Where two 20 mm shafts leave the left wall of a lathe's headstock, this ring holds a 20 × 35 × 7 mm lip seal and keeps the ball bearing behind it from moving outward. It sits in a 47 mm bore that widens to 51 mm at a shoulder 11 mm from the bearing's face, and the wall's outer face lies 14 mm from the bearing. The spindle's bearing cover is screwed flat to that face and overlaps one of the two carriers by 10 mm, so nothing may stand out from the wall there. The bearing's inner ring, 28.6 mm in diameter, turns with the shaft, and so does a circlip on one of the shafts that measures 27 mm over its lugs and lies within 1.3 mm of the bearing; the shafts run at up to 2,030 rpm with splashed oil inside, and 600 carriers are needed a year.

The carrier must locate the bearing, seal its own bore and centre the lip seal on the shaft. All of these are round surfaces on one axis, so it is turned from free-cutting steel.

Outside, a 47.08 mm body presses into the 47 mm bore and holds oil without a gasket. It is 11 mm long under a 50 mm head, so it reaches the bearing's outer ring just as the head meets the shoulder. The 3 mm head ends flush with the wall.

Inside, the bore is 35 mm for the outer 7.3 mm, which is 0.3 mm more than the seal's nominal width. The rest is 30 mm, and that size has two limits. It must pass the turning circlip, which it clears by 1.5 mm all round, and the inner ring, which it clears by 0.7 mm. It must also leave a shoulder for the seal to stop on, here 2.5 mm wide. About 6 mm of wall remains round the seal. A sharp mouth on the 35 mm bore could cut the seal's rubber as it is pressed in, so the bore opens with a lead-in 1 mm long at 20 degrees a side, which leaves 6.3 mm of full bore to hold the seal. A bore only 7 mm deep would be too shallow: a 7 mm seal may be 0.2 mm over its width, and would then stand out under the spindle's bearing cover, which reaches 2.5 mm over one of the seals. At 7.3 mm, even the widest seal ends 0.1 mm inside the wall's face.

The model, in CadQuery:

```python
"""Seal carrier 47."""

import cadquery as cq

TIGHT_PRESS = 0.08
BED_X0 = 90
HEAD_X0 = BED_X0
PAD_X0 = 118
PLUG_LONG, PLUG_HEAD, PLUG_HEAD_T = PAD_X0 - 14 - HEAD_X0, 50, 3
SEAL_D, SEAL_DEEP = 35, 7.3  # the seal is 7 wide, and may be 0.2 over
LEAD_IN, MOUTH_D = 1, 35.73  # 20 degrees a side, so that the mouth doesn't cut the seal


def bore_plug(edge=0.5):
    """Pressed into the bearing's bore up to its head; z = 0 is the end that meets the outer ring."""
    return (
        cq.Workplane("XY")
        .circle((47 + TIGHT_PRESS) / 2)
        .extrude(PLUG_LONG - PLUG_HEAD_T)
        .faces(">Z")
        .workplane()
        .circle(PLUG_HEAD / 2)
        .extrude(PLUG_HEAD_T)
        .faces("<Z or >Z")
        .edges()
        .chamfer(edge)
    )


piece = bore_plug().faces(">Z").workplane().cboreHole(30, SEAL_D, SEAL_DEEP)
piece = piece.cut(cq.Solid.makeCone(SEAL_D / 2, MOUTH_D / 2, LEAD_IN, cq.Vector(0, 0, PLUG_LONG - LEAD_IN)))

result = piece
```
